- Guides the 5 mm wire rope of a hand-guided lifting arm round its joints.
- Datum: the sheave's axis, in the plane of the rope. The rope's centre line must run at a radius of 50 mm.
- It turns on a sealed ball bearing, 15 × 35 × 11, centred on that plane. Spacers 21 mm across hold the inner ring from both sides.
- At one joint two of them lie side by side, with their axes 110 mm apart. Between them, a fixed washer lies 12.5 mm below the plane.
- Worst load: 1.5 kN in the rope, bent through 149°, which puts 2.9 kN on the bearing.
- Turns at up to about 90 rpm, in an indoor hall. No grease may drip on the goods below.
- 360 a year, three to a machine.

Acetal is kind to the rope and needs no grease. The rope presses on the groove with 1,500 / (47.5 × 5) = 6.3 MPa, and the bearing on its seat with about 7.5 MPa, both modest for it.

The groove has a 3 mm radius for a rope of 2.5 mm radius, and its flanks open at 20° each side. At 108 mm outside it is 6.5 mm deep, more than the rope's thickness, and two neighbours still clear each other by 2 mm. The 22 mm width stays 1.5 mm above the fixed washer.

The bearing seat is 0.1 mm tight, because acetal grows more than steel when warm. The bearing sits against a shoulder with a 30 mm bore, clear of the spacers, and a circlip holds it on the other side.

Seat and groove are turned in one set-up, so the rope runs true.

The model, in CadQuery:

```python
"""Sheave. Its axis is z; z = 0 is the face on the shoulder's side, and the rope's plane is at z = 11."""

import math
import cadquery as cq

BREAK = 0.5  # lead-in chamfer on turned edges

ROPE_D = 5
SHEAVE_D = 108
SHEAVE_W = 22
SHEAVE_PITCH_R = 50
SHEAVE_GROOVE_R = 3
SHEAVE_FLARE = 20
SHEAVE_BEARING, CLIP_SEAT = (15, 35, 11), (37, 1.6)  # 6202, DIN 472
SHEAVE_SHOULDER = (SHEAVE_W - SHEAVE_BEARING[2]) / 2
SHEAVE_SEAT = SHEAVE_BEARING[1] - 0.1  # tight enough for the acetal to grip when it is warm
SHEAVE_BORE = 30


def sheave_groove():
    """Centres of the groove's radius at its root and out along each flank, as (radius, z)."""
    root = SHEAVE_PITCH_R - ROPE_D / 2 + SHEAVE_GROOVE_R
    x = 8 * math.cos(math.radians(SHEAVE_FLARE))
    y = 8 * math.sin(math.radians(SHEAVE_FLARE))
    return (root, SHEAVE_W / 2), [(root + x, SHEAVE_W / 2 - y), (root + x, SHEAVE_W / 2 + y)]


outside_r, bore_r, seat_r, clip_r = SHEAVE_D / 2, SHEAVE_BORE / 2, SHEAVE_SEAT / 2, CLIP_SEAT[0] / 2
clip_z = SHEAVE_SHOULDER + SHEAVE_BEARING[2]

body = (
    cq.Workplane("XZ")
    .polyline([
        (outside_r - BREAK, 0),
        (outside_r, BREAK),
        (outside_r, SHEAVE_W - BREAK),
        (outside_r - BREAK, SHEAVE_W),
        (seat_r + BREAK, SHEAVE_W),
        (seat_r, SHEAVE_W - BREAK),
        (seat_r, clip_z + CLIP_SEAT[1]),
        (clip_r, clip_z + CLIP_SEAT[1]),
        (clip_r, clip_z),
        (seat_r, clip_z),
        (seat_r, SHEAVE_SHOULDER),
        (bore_r, SHEAVE_SHOULDER),
        (bore_r, BREAK),
        (bore_r + BREAK, 0),
    ])
    .close()
    .revolve(360, (0, 0, 0), (0, 1, 0))
)

root, flanks = sheave_groove()
groove = (
    cq.Workplane("XZ")
    .polyline([root, *flanks])
    .close()
    .offset2D(SHEAVE_GROOVE_R, "arc")
    .revolve(360, (0, 0, 0), (0, 1, 0))
)

result = body.cut(groove)
```
